Two battery packs of 1.3 kg, each 50 x 190 x 64 mm, lie side by side lengthwise on this shelf in a drone, centred 8 mm aft of the datum in the middle of the aircraft. It rests on six M3 posts at x = ±56 mm, y = -70, 0 and 100 (y aft); two straps 20 mm wide pass round shelf and packs at y = -46 and 56, and a stop ahead of the packs is screwed down with M3 at x = ±17, y = -98. A hard landing presses the packs down with 23 g, and 20 shelves are needed a year.

In the landing the packs weigh 2.6 · 23 · 9.81 = 587 N, about 98 N on each post, and the shelf bends round the posts' heads. That sets the thickness. I estimate 53 MPa there for 3 mm phenolic laminate, with more at single points; 2 mm would raise it by (3/2)² to about 120 MPa. A drop test must confirm it.

The plate is routed, 124 x 216 mm, which leaves 6 mm from post centre to edge. Six windows of 34 x 50 mm under the packs take out about 30 cm³ and leave a spine and cross webs under them. Four slots, 25 x 3 mm, lead the straps down close to the packs' sides. The stop's holes are 4.3 mm for nuts pressed in from below, so it can be loosened and shifted from above.

The model, in OpenSCAD:

```openscad
// Battery tray.

$fn = 96;

SIDES = [1, -1];
CLEAR_3 = 3.4;  // ISO 273, medium
BROACH_HOLE = 4.3;
POSTS = [for (x = SIDES, y = [-70, 0, 100]) [x * 56, y]];
TRAY = [124, 216];
TRAY_T = 3;
TRAY_Y = 0;
PACK = [50, 190, 64];
PACK_Y = 8;
PACK_X = PACK[0] / 2 + 0.1;
STRAP_Y = [-46, 56];
STRAP_W = 20;
STRAP_T = 1.5;
STOP = [70, 22, 16];
STOP_SCREW_X = 17;
STOP_Y = PACK_Y - (PACK[1] + STOP[1]) / 2;
STOP_HOLES = [for (side = SIDES) [side * STOP_SCREW_X, STOP_Y]];

module rounded_rectangle(size, r) {
    offset(r = r)
        square([size[0] - 2 * r, size[1] - 2 * r], center = true);
}

// A slot along y, of that overall length.
module slot(length, width) {
    hull()
        for (side = SIDES)
            translate([0, side * (length - width) / 2])
                circle(d = width);
}

module tray() {
    difference() {
        translate([0, TRAY_Y])
            rounded_rectangle(TRAY, 6);

        // Windows under the packs
        for (side = SIDES, y = [-60, 0, 60])
            translate([side * (PACK_X - 2), PACK_Y + y])
                rounded_rectangle([34, 50], 8);

        // Strap slots
        for (side = SIDES, y = STRAP_Y)
            translate([side * (2 * PACK_X + STRAP_T / 2), y])
                slot(STRAP_W + 5, 3);

        for (p = POSTS)
            translate(p)
                circle(d = CLEAR_3);

        for (p = STOP_HOLES)
            translate(p)
                circle(d = BROACH_HOLE);
    }
}

linear_extrude(height = TRAY_T)
    tray();
```
